This part closes in one long side of a pump's magnet assembly and is one of the pump's two feet on the bench. It keeps steel chips and fingers off a brittle magnet.

Take the outer face of the yoke's side wall as datum. The wall is 6.35 mm thick and 72 mm high. Behind it is a magnet 152.4 mm long, 71 mm high and 25 mm thick, so its pole face lies 31.35 mm in. The pump body starts 32.5 mm in and must not be touched. Two M3 tapped holes in the yoke's top edge lie 3.2 mm in and 60 mm apart, centred on the magnet.

The part goes on from the side after the magnet is bonded. Together the two carry 80 N. They are baked at 200 °C, stay in view, and may add up to 8 mm outside the yoke. Yearly need: 800.

A channel that slides on from the side covers top, outside and bottom in one piece. It is 1.21 mm 304 sheet, laser cut, bent and polished, since it shows.

Its leaves stand 72 mm apart inside, to fit the yoke. The web stays 1.25 mm off the yoke, equal to the inside bend radius, so the yoke's square lower edge does not ride on the bend. The leaves end 31.5 mm in from the yoke's face, just past the magnet's pole face and about 1 mm short of the body.

Endways, only the bond would hold the magnet. Two tabs, 24 mm wide, on the upper leaf fold down past its ends with 0.8 mm of play, reaching 7 mm below the cover's top. The rest of each end stays open. The tabs must be flat to pass over the yoke's rim, so they are folded only after fitting. Two 3.4 mm holes in the upper leaf take the M3 screws. The lower leaf needs none, as the yoke stands on it.

The part in OpenSCAD (millimetres):

```openscad
// Cover. Pushed over yoke and magnet from the side; its tabs pass the rim flat, and are then folded down past the magnet's ends.
// The cover's top lies on z = 0 and the outside of its web on y = 0; the yoke's outer face is at y = -2.46.

$fn = 96;

YOKE_W = 117;
YOKE_H = 72;
YOKE_T = 6.35;
MAGNET_L = 152.4;
COVER_L = 151;
COVER_DEPTH = 34;
COVER_T = 1.21;
COVER_R = 1.25;
// tabs over the magnet's ends
TAB_DROP = 7;
TAB_W = 24;
TAB_PLAY = 0.8;
COVER_SCREW_X = 30;
COVER_HOLE = 3.4;
BASE_Z = COVER_T;  // the yoke stands on the covers' lower leaves, which run on under the magnets; the body hangs clear of the bench
TAB_SPAN = MAGNET_L + 2 * (TAB_PLAY + COVER_T);
RIM_Z = BASE_Z + YOKE_H;
RIM_Y = (YOKE_W - YOKE_T) / 2;
COVER_H = RIM_Z + COVER_T;  // bent to +0.5/0, so that it passes over the yoke; the screws seat its upper leaf
COVER_Y = YOKE_W / 2 + COVER_R + COVER_T;

eps = 0.01;

module rounded_rectangle(w, h, r) {
    offset(r = r)
        square([w - 2 * r, h - 2 * r], center = true);
}

// Section of a bent U: the outside of its web on x = 0, its legs toward -x.
module channel(width, depth, t, r) {
    intersection() {
        translate([-depth, 0])
            difference() {
                rounded_rectangle(2 * depth, width, r + t);
                rounded_rectangle(2 * (depth - t), width - 2 * t, r);
            }
        translate([-depth, -width / 2])
            square([depth, width]);
    }
}

module cover_channel() {
    difference() {
        translate([0, 0, -COVER_H / 2])
            rotate([90, 0, 90])
                linear_extrude(COVER_L, center = true)
                    channel(COVER_H, COVER_DEPTH, COVER_T, COVER_R);
        for (x = [-COVER_SCREW_X, COVER_SCREW_X])
            translate([x, RIM_Y - COVER_Y, -COVER_T - eps])
                cylinder(d = COVER_HOLE, h = COVER_T + 2 * eps);
    }
}

union() {
    cover_channel();
    translate([0, TAB_W - COVER_DEPTH, 0])
        rotate([90, 0, 0])
            linear_extrude(TAB_W)
                rotate(90)
                    channel(TAB_SPAN, TAB_DROP, COVER_T, COVER_R);
}
```
